On top of a robot's hollow screen mast sits a beacon. The mast is a folded steel box with 2 mm walls. At the top it is 82 × 76 mm inside, with 2 mm inside radii at its rear corners. This piece closes it and carries the beacon.

Origin: on the centreline, 40.5 mm ahead of the rear wall's inner face; X forward.

- The beacon's circuit board is held by two M3 screws at X ±22, Y 0, which reach 3.4 mm below the plate's upper face.
- Its cap is held by two M3 screws at X 0, Y ±14, which reach 5.5 mm below.
- One lead, with a push-in bush for a 12 mm hole, comes up at X 8, Y 0.
- Someone may push on the beacon with 100 N.
- The inside of the mast is out of reach once it is closed.
- 400 a year.

With no access from below, the screws need threads in the plate itself. That decides the thickness: 3 mm of S235 gives an M3 screw six turns, where the mast's own 2 mm sheet would give four.

The plate is a flat laser blank of 81 × 76 mm that fits inside the walls, about 1 mm short of the front one. It is welded in at the rear fold, with its top level with the mast's upper edge. Its corners have a 2.5 mm radius, slightly more than the folds they sit in, so that it goes home against the walls.

The four M3 holes are small, so they are drilled and tapped in a jig after cutting. The 12 mm lead hole leaves 6.5 mm of steel to the nearest thread.

The part in OpenSCAD (millimetres):

```openscad
// Mast top plate.

$fn = 96;

LEAD_BUSH_D = 12;
MAST_X = 276;
MAST_W = 80;
MAST_T = 2;
HEAD_X = 362;
MAST_INSIDE = MAST_W - 2 * MAST_T;
BEACON_PLATE_T = 3;
BEACON_SCREW_Y = 14;
BEACON_L = HEAD_X - 1 - MAST_X;
BEACON_BOARD_SCREWS = [for (s = [-1, 1]) [s * 22, 0]];
BEACON_HOLE_X = 8;
BEACON_WELLS = [for (s = [-1, 1]) [0, s * BEACON_SCREW_Y]];
BEACON_M3 = concat(BEACON_BOARD_SCREWS, BEACON_WELLS);

module rounded_rectangle(size, r) {
    offset(r) square([size[0] - 2 * r, size[1] - 2 * r], center = true);
}

module holes(points, d) {
    for (p = points) translate(p) circle(d = d);
}

linear_extrude(BEACON_PLATE_T)
    difference() {
        rounded_rectangle([BEACON_L - 2 * MAST_T, MAST_INSIDE], MAST_T + 0.5);
        holes(BEACON_M3, 3);
        holes([[BEACON_HOLE_X, 0]], LEAD_BUSH_D);
    }
```
